Foot of a floor-standing robot arm. Heights are from the floor, radii from the waist axis.
- Waist reducer: fixed part 340 mm across, seat at 150; twelve M16 enter it from below on a 280 circle, plus a 10 mm pin. Its turning ring is 383 across from 160 up, and 450 across from 200.
- Cable sleeve: flange 123.8 across, seat at 138, four M6 on a 104 circle. Twelve leads come down its 72 bore and need a loose 1.2 m loop.
- Stop block: 112 long and 84 wide, seat at 179, centre at radius 270 and 27° counter-clockwise from the rear (seen from above), two M16 36 to each side and 3 nearer the axis; pushed sideways with 90 kN.
- Connector panel: 232 x 134, upright, 385 behind the axis, centre at 106, six M6. Above it a level 146 x 112 hatch carries circuit boards: seat at 182, centre 319 behind the axis and 40 to the robot's left, six M6.
- Cable grip: 144 x 70, upright, 270 behind the axis, centre at 96, six M6.
- Base cover: 2 mm sheet, 652 across, closes the hollow from below; eight M6 on a 628 circle.
- Loads: 25 kN m tilting in an emergency stop, 7.8 kN m twist.
- Floor: steel plate, drilled to suit; 950 x 950 free.
- Indoors, IP54; 300 a year.

The base must join a 340 mm reducer to the floor and leave a hollow for the cable loop. A cone does both, and at 300 a year a sand casting in ductile iron makes cone, deck and connector box in one pour, over one core.

- The cone's wall is 16 mm at the foot. The deck is 28 thick, since the twelve M16 pull on it from below.
- The foot is 820 square. Eight M20 bolts stand 270 and 365 from the centre lines. At 25 kN m over a corner the worst one sees 25,000 x 0.449 / 0.8245 m² = 14 kN.
- Underneath, only the four corner feet are milled; the rest is relieved by 6 mm, so the base can't rock on its middle.
- The stop block sits in a slot 13 to 16 deep, whose ends take the 90 kN instead of the screws: at most 90,000 / (84 x 13) = 82 MPa.
- A bulkhead with a window for a cable grip separates the connector box from the hollow.
- The connector panel's face is milled flat at 385 behind the axis, right across the box from 37 up, since the panel's 1 mm gasket won't seal a face left as cast to IP54. For this it is cast with 3 mm of stock at its top and 1° of draft from there down to the foot's underside. So the foot's edge behind the box stands at 391 instead of 388; at 388 the stock would overhang it and lock the pattern in the sand.
- Four M20 threads in the foot take lifting eyes.

The part in build123d (millimetres):

```python
"""Base. The origin is on the floor, on the waist axis, with z up. The base's rear is +y, here called FAR; FRONT and REAR only name +x and -x."""

import math
from functools import cache
from typing import NamedTuple
from build123d import *

STOCK = 3  # on cast faces that are machined
LEAD_IN = 0.5  # chamfer on bores, spigots and shaft ends
WIDE_PLAY = 0.2  # added to the bore round the reducer's fixed part, and to the length of the stop block's slot
DOWEL_LONG = 20  # half of it is pressed into the base
PITCH = {3: 0.5, 4: 0.7, 5: 0.8, 6: 1, 8: 1.25, 10: 1.5, 12: 1.75, 16: 2, 20: 2.5, 24: 3}
CLEARANCE = {3: 3.4, 4: 4.5, 5: 5.5, 6: 6.6, 8: 9, 10: 11, 12: 13.5, 16: 17.5, 20: 24}
COUNTERBORE = {5: 10, 6: 11, 8: 15, 10: 18, 12: 20, 16: 26, 20: 44}
UP, DOWN, FAR, NEAR, FRONT, REAR = (0, 0, 1), (0, 0, -1), (0, 1, 0), (0, -1, 0), (1, 0, 0), (-1, 0, 0)


def face(x, y, z, out):
    """The plane of a face that looks toward out."""
    return Plane((x, y, z), x_dir={FRONT: FAR, REAR: NEAR}.get(out, FRONT), z_dir=out)


def polar(radius, angle, centre=(0, 0)):
    return centre[0] + radius * math.cos(math.radians(angle)), centre[1] + radius * math.sin(math.radians(angle))


def ring(circle, count, first=0, but=()):
    """Even points on a bolt circle, but for those at the angles named."""
    return tuple(polar(circle / 2, a) for a in (first + k * 360 / count for k in range(count)) if a not in but)


def grid(xs, ys):
    return [(x, y) for x in xs for y in ys]


def flipped(points):
    """The same points, seen on the face that looks back at them."""
    return [(x, -y) for x, y in points]


class Holes(NamedTuple):
    """Like holes in a face: drilled, tapped or reamed to depth, under a spot face or counterbore (diameter, height)."""
    face: Plane
    points: list
    d: float
    depth: float
    kind: str = "drilled"
    sink: tuple = ()

    @property
    def drill(self):
        return {"drilled": self.d, "reamed": self.d - (0.2 if self.d <= 13 else 0.5)}.get(self.kind) or math.floor((self.d - PITCH[self.d]) * 10 + 0.5) / 10

    @property
    def drill_depth(self):
        return self.depth + {"drilled": 0, "reamed": 0.5, "tapped": 2 * PITCH.get(self.d, 0)}[self.kind]

    @property
    def places(self):
        return [self.face.location * Pos(x, y) for x, y in self.points]


def tapped(plane, points, size, depth, sink=()):
    return Holes(plane, points, size, depth, "tapped", sink)


def passing(plane, points, size, depth, sunk=0):
    """Clearance holes for screws whose heads bear on the plane, sunk so deep."""
    return Holes(plane, points, CLEARANCE[size], depth + 1, sink=(COUNTERBORE[size], sunk + 0.5) if sunk else ())


def reamed(plane, points, d, depth=DOWEL_LONG / 2 + 1):
    return Holes(plane, points, d, depth, "reamed")


class Seat(NamedTuple):
    """A machined round: all between two diameters is cut down to the plane, from stock so high. fit: its wall is a pilot."""
    face: Plane
    d: float
    inner: float
    high: float = STOCK
    fit: str = ""  # "bore" or "spigot"
    mouth: float = 0  # height of the lead-in above the plane


class Pad(NamedTuple):
    """A machined flat, about the plane's origin."""
    face: Plane
    width: float
    height: float
    high: float = STOCK
    corner: float = 10


class Hollow(NamedTuple):
    """Hollow cycloidal reducer whose case turns. The carrier's mounting face is z = 0."""
    ratio: float
    d: float
    low: float
    high: float
    pilot: float
    pilot_length: float
    carrier: float
    screw: int
    points: tuple
    grip: float
    out_screw: int
    out_points: tuple
    shaft: float
    bore: float
    pins: tuple  # dowels of the carrier: diameter and points
    out_pins: tuple


WAIST_REDUCER = Hollow(35.6, 450, 50, 120, 383, 10, 340, 16, ring(280, 12, 15), 40, 12, ring(418, 24, 2), 120, 90, (10, ring(280, 1)), (10, ring(418, 1, 189.5)))
FOOT, FOOT_TOP, FOOT_CORNER, FOOT_PAD, FOOT_INSET, FOOT_RELIEF = 820, 35, 60, 220, 22, 6
CONE_FOOT, CONE_TOP, CONE_Z, CONE_WALL = 632, 500, 195, 16
DECK_LOW, DECK_Z, DECK_WELL = 122, 150, 400  # reducer 1 stands on the deck
BOX_WIDTH, BOX_Y, BOX_Z, BOX_WALL = 250, 385, 180, 14  # connector box at the rear
WINDOW_WIDTH, WINDOW_HEIGHT, WINDOW_Z = 186, 92, 106
SLEEVE_BORE = 72
SLEEVE_FLANGE = 124
SLEEVE_Z = 138
FLOOR_BOLTS = [(sx * x, sy * y) for x, y in ((365, 270), (270, 365)) for sx in (-1, 1) for sy in (-1, 1)]  # M20
WAIST_STOP_R = 270
WAIST_STOP_ANGLE = 27
BLOCK_DEEP = 84
BLOCK_LONG = 112
BLOCK_SUNK = 16
BLOCK_WAY_X = -3
WAIST_STOP_AT = Rot(0, 0, 90 + WAIST_STOP_ANGLE) * Pos(WAIST_STOP_R, 0, CONE_Z - BLOCK_SUNK)
WAIST_ZERO_R, WAIST_ZERO_ANGLE = 235, -20  # a pin drops through the turret into the base when axis 1 stands at zero
BULKHEAD_Y, GRIP_Z, GRIP_WINDOW, GRIP_POINTS = 270, 96, (112, 42, 6), grid((-64, 0, 64), (-28, 28))  # the wall that shuts the box off
GRIP_FACE = face(0, BULKHEAD_Y, GRIP_Z, FAR)
HATCH, HATCH_WINDOW, HATCH_POINTS = (146, 112, 10), (116, 84, 6), [*grid((-66, 66), (-30, 30)), (0, -49), (0, 49)]  # on the box
HATCH_FACE = face(40, 319, BOX_Z + 2, UP)
BASE_COVER_POINTS = ring(628, 8, 22.5)
PANEL_POINTS = grid((-106, 0, 106), (-58, 58))
PANEL_FACE = face(0, BOX_Y, WINDOW_Z, FAR)
BASE_SEATS = {
    "rim": Seat(face(0, 0, CONE_Z, UP), CONE_TOP + 20, DECK_WELL - 10),
    "carrier": Seat(face(0, 0, DECK_Z, UP), WAIST_REDUCER.carrier + WIDE_PLAY, 180, 5, "bore", 5),
    "sleeve": Seat(face(0, 0, SLEEVE_Z, UP), SLEEVE_FLANGE, 0, 5, "bore", 4),
}
BASE_FEET = [Pad(face(x, y, 0, DOWN), FOOT_PAD + 20, FOOT_PAD + 20) for x, y in grid(*[(-(FOOT - FOOT_PAD) / 2, (FOOT - FOOT_PAD) / 2)] * 2)]
BASE_PADS = {"block": Pad(Plane(WAIST_STOP_AT * Pos(8, 0)), BLOCK_DEEP + 36, BLOCK_LONG + WIDE_PLAY, BLOCK_SUNK), "hatch": Pad(HATCH_FACE, HATCH[0] + 12, HATCH[1] + 8),
             "panel": Pad(face(0, BOX_Y, 112, FAR), BOX_WIDTH + 30, 150, 2 * STOCK)}  # right across the box, from 2 above the foot; the draft adds to the stock
BASE_HOLES = {
    "tooling": Holes(face(0, 0, FOOT_TOP, UP), [(x, y) for x, y in grid((-362, 362), (-110, 110))] + grid((-160, 160), (-362, 362)), 9, FOOT_TOP),
    "floor": passing(face(0, 0, FOOT_TOP - 2, UP), FLOOR_BOLTS, 20, FOOT_TOP, 2),
    "floor pins": Holes(face(0, 0, FOOT_TOP, UP), [(-330, -330), (330, 330)], 20, FOOT_TOP + 1, "reamed"),
    "lifting": tapped(face(0, 0, FOOT_TOP, UP), grid((-270, 270), (-270, 270)), 20, FOOT_TOP + 6),  # four eye bolts and a spreader lift the folded robot
    "carrier": passing(face(0, 0, DECK_LOW + 2, DOWN), flipped(WAIST_REDUCER.points), WAIST_REDUCER.screw, DECK_Z - DECK_LOW - 2, 2),
    "carrier pin": reamed(face(0, 0, DECK_Z, UP), WAIST_REDUCER.pins[1], WAIST_REDUCER.pins[0]),
    "zero": reamed(face(0, 0, CONE_Z, UP), [polar(WAIST_ZERO_R, WAIST_ZERO_ANGLE - 90)], 8),
    "sleeve": tapped(face(0, 0, SLEEVE_Z, UP), ring(104, 4, 45), 6, SLEEVE_Z - DECK_LOW + 3),
    "panel": tapped(PANEL_FACE, PANEL_POINTS, 6, 11),
    "grip": tapped(GRIP_FACE, GRIP_POINTS, 6, BOX_WALL + 3),
    "hatch": tapped(HATCH_FACE, HATCH_POINTS, 6, 11),
    "cover": tapped(face(0, 0, FOOT_RELIEF, DOWN), BASE_COVER_POINTS, 6, 13),
    "stop": tapped(Plane(WAIST_STOP_AT), grid([BLOCK_WAY_X], (-36, 36)), 16, 31),
    "earth": tapped(face(-85, BOX_Y - 32, BOX_Z - 1, UP), [(0, 0)], 8, BOX_WALL + 6, (18, 2)),  # on a bare spot face
}


def figure(points):
    """A sketch through (x, y) or (x, y, corner radius)."""
    with BuildSketch() as sketch:
        area = sum(a[0] * b[1] - b[0] * a[1] for a, b in zip(points, points[1:] + points[:1]))
        Polygon(*[p[:2] for p in (points if area > 0 else points[::-1])], align=None)
        for x, y, radius in (p for p in points if len(p) == 3):
            fillet(sketch.vertices().sort_by_distance((x, y, 0))[0], radius)
    return sketch.sketch


def slab(width, height, corner, at=(0, 0)):
    with BuildSketch() as sketch, Locations(at):
        RectangleRounded(width, height, corner)
    return sketch.sketch


def prism(sketch, plane, length, taper=0, edge=0, mode=Mode.ADD):
    """Extrudes the sketch from the plane; edge rounds the end that it reaches."""
    with BuildPart() as part:
        extrude(plane * sketch, length, dir=plane.z_dir, taper=taper)
        if edge:
            fillet(part.faces().sort_by(Axis(plane.origin, plane.z_dir))[-1].edges(), edge)
    add(part.part, mode=mode)


def turn(profile, plane=Plane.XY, mode=Mode.ADD):
    """Revolves a profile of (diameter, height) or (diameter, height, corner radius) about the plane's normal."""
    section = Plane(plane.origin, plane.x_dir, -plane.y_dir) * figure([(p[0] / 2, *p[1:]) for p in profile])
    revolve(section, Axis(plane.origin, plane.z_dir), mode=mode)


def machine(*features):
    """Cuts seats and pads."""
    for f in features:
        top = f.high + 0.5
        if isinstance(f, Pad):
            prism(slab(f.width, f.height, f.corner), f.face, top, mode=Mode.SUBTRACT)
            continue
        outer, inner = [(f.d, top)], [(f.inner, top)]
        if f.fit == "bore":
            outer = [(f.d, f.mouth - LEAD_IN), (f.d + 2 * LEAD_IN + 0.2, f.mouth + 0.1), (f.d, f.mouth + 0.1)] + outer
        if f.fit == "spigot":
            inner = inner + [(f.inner, f.mouth + 0.1), (f.inner - 2 * LEAD_IN - 0.2, f.mouth + 0.1), (f.inner, f.mouth - LEAD_IN)]
        turn([(f.inner, 0), (f.d, 0), *outer, *inner], f.face, Mode.SUBTRACT)


def drill(*sets):
    """Cuts sets of holes; threads are plain, at their major diameter."""
    holes = []
    for h in sets:
        profile = [(0, -h.drill_depth - 0.3 * h.drill), (h.drill, -h.drill_depth)]
        if h.kind != "drilled":
            profile += [(h.drill, -h.depth), (h.d, -h.depth)] if h.kind == "tapped" else [(h.d, -h.drill_depth)]
        profile += [(h.d, 0), (h.sink[0], 0), h.sink, (0, h.sink[1])] if h.sink else [(h.d, 0.5), (0, 0.5)]
        with BuildPart() as hole:
            turn(profile)
        holes += [at * hole.part for at in h.places]
    if holes:
        add(holes, mode=Mode.SUBTRACT)


def side(y):
    """An upright plane across the base (x to its left, z up) at y; it extrudes toward the base's front, -y."""
    return face(0, y, 0, NEAR)


@cache
def base_room():
    """The hollow under cone and deck, and behind its bulkhead the connector box."""
    with BuildPart() as room:
        turn([(0, -10), (CONE_FOOT - 24, -10), (CONE_FOOT - 2 * CONE_WALL, FOOT_TOP), (CONE_TOP - 14, CONE_Z - 24, 8), (DECK_WELL + 40, CONE_Z - 24, 8), (DECK_WELL + 34, DECK_LOW, 12), (SLEEVE_BORE, DECK_LOW, 8), (SLEEVE_BORE, DECK_Z + 30), (0, DECK_Z + 30)])
        prism(slab(BOX_WIDTH, BOX_Z, 10), face(0, BULKHEAD_Y - BOX_WALL, FOOT_TOP - 10 + BOX_Z / 2, FAR), 80, mode=Mode.SUBTRACT)
        prism(slab(80, BLOCK_LONG + 30, 10, (-30, 0)), Plane(WAIST_STOP_AT).offset(-18), 30, mode=Mode.SUBTRACT)
        prism(slab(BOX_WIDTH - 2 * BOX_WALL - 10, BOX_Z - BOX_WALL - FOOT_TOP - 6, 14), face(0, BULKHEAD_Y, (BOX_Z - BOX_WALL + FOOT_TOP) / 2, FAR), BOX_Y - BULKHEAD_Y - 18, edge=6)
        prism(slab(*GRIP_WINDOW), GRIP_FACE.offset(-BOX_WALL - 2), BOX_WALL + 4)
        prism(slab(WINDOW_WIDTH, WINDOW_HEIGHT, 14), PANEL_FACE.offset(-20), 20 + 2 * STOCK)  # out through the stock
        prism(slab(*HATCH_WINDOW), HATCH_FACE.offset(-30), 30 + STOCK)
    return room.part


@cache
def base_skin():
    half, inner = FOOT / 2, FOOT / 2 - FOOT_PAD
    edge = [(half, -half + FOOT_CORNER, 20), (half, -inner, 20), (half - FOOT_INSET, -inner + 30, 20), (half - FOOT_INSET, inner - 30, 20), (half, inner, 20), (half, half - FOOT_CORNER, 20)]
    foot = [(half, inner + 10, 8), (half, half - FOOT_CORNER, 20), (half - FOOT_CORNER, half, 20), (inner + 10, half, 8), (inner + 10, inner + 100, 8), (inner + 100, inner + 10, 8)]
    quarters = lambda points, k: [(*polar(math.hypot(x, y), math.degrees(math.atan2(y, x)) + 90 * k), r) for x, y, r in points]
    with BuildPart() as skin:
        prism(figure([p for k in range(4) for p in quarters(edge, k)]), face(0, 0, FOOT_RELIEF, UP), FOOT_TOP - FOOT_RELIEF, 2, 4)
        for k in range(4):
            prism(figure(flipped_corners(quarters(foot, k))), face(0, 0, FOOT_RELIEF, DOWN), FOOT_RELIEF + STOCK, 5)
        turn([(0, FOOT_TOP - 2), (CONE_FOOT + 30, FOOT_TOP - 2), (CONE_FOOT + 30, FOOT_TOP), (CONE_FOOT, FOOT_TOP, 15), (CONE_TOP, CONE_Z + STOCK), (DECK_WELL + 4, CONE_Z + STOCK), (DECK_WELL, DECK_Z + 5, 5),
              (200, DECK_Z + 5), (170, SLEEVE_Z + 4), (0, SLEEVE_Z + 4)])
        half_box = BOX_WIDTH / 2
        with BuildPart() as box:  # the panel's face has its stock at the top, and 1 degree of draft from there down to the foot's underside
            prism(figure([(-half_box - 5, FOOT_RELIEF), (half_box + 5, FOOT_RELIEF), (half_box, BOX_Z, 12), (-half_box, BOX_Z, 12)]), side(BOX_Y + 10), BOX_Y + 10 - 215)
            split(bisect_by=face(0, BOX_Y + STOCK, BOX_Z, (0, *polar(1, 1))), keep=Keep.BOTTOM)
        add(box.part)
        prism(slab(HATCH[0] + 4, HATCH[1] + 4, 12), HATCH_FACE.offset(-14), 14 + STOCK, 2)
        prism(slab(BLOCK_DEEP + 24, BLOCK_LONG + 46, 18, (6, 0)), Plane(WAIST_STOP_AT).offset(-150), 150 + BLOCK_SUNK - STOCK, 2)  # boss of the stop block
    return skin.part


def flipped_corners(points):
    return [(x, -y, r) for x, y, r in points]


@cache
def base_casting():
    with BuildPart() as part:
        add(base_skin())
        add(base_room(), mode=Mode.SUBTRACT)
    return part.part


@cache
def make_base():
    with BuildPart() as part:
        add(base_casting())
        machine(*BASE_SEATS.values(), *BASE_PADS.values(), *BASE_FEET)
        drill(*BASE_HOLES.values())
    return part.part


result = make_base()
```
